- Stiffens the inner corner where a level beam meets an upright post in a welded frame.
- Beam and post are square steel tubes, 40 x 40 x 2, flush on all sides. Datum: the corner between the post's inner face and the beam's underside.
- A switch box hangs under the beam, its flange starting 38 from the post.
- Load: a person pushing the frame sideways with 300 N puts about 40 N m into the corner.
- Outdoors; painted together with the frame.
- 80 a year.

Without help, the beam's own weld takes 40 N m over its 40 mm depth, about 1 kN at its edges. A gusset 30 mm deep lengthens that lever to 70 mm and brings the force down to about 0.6 kN.

I use 3 mm S235, the same steel as the tubes, so it welds with the same settings. It is laser-cut to a triangle with 30 mm legs. That leaves 8 mm to the switch box for the weld and the screwdriver.

The two tips are cut off 8 mm wide. A sharp point would burn away in the weld and leave a notch in a 2 mm tube wall, just where the load enters it.

The inner corner is cut off too, 6 mm along each leg. The beam's own weld lies there, with legs of about 3 mm, and would hold a square corner about 1.5 mm off both tubes. The cut clears that weld by about 2 mm, and leaves 24 mm of each leg to weld.

No holes and no bends are needed, and with that cut the same piece fits every corner either way round.

The model, in CadQuery:

```python
"""Cage knee."""

import cadquery as cq

COVER_T = 3
KNEE = 30

result = (
    cq.Workplane("XY")
    .workplane(offset=-COVER_T / 2)
    .polyline([(6, 0), (KNEE, 0), (KNEE, 8), (8, KNEE), (0, KNEE), (0, 6)])  # the inner corner clears the beam's weld
    .close()
    .extrude(COVER_T)
)
```
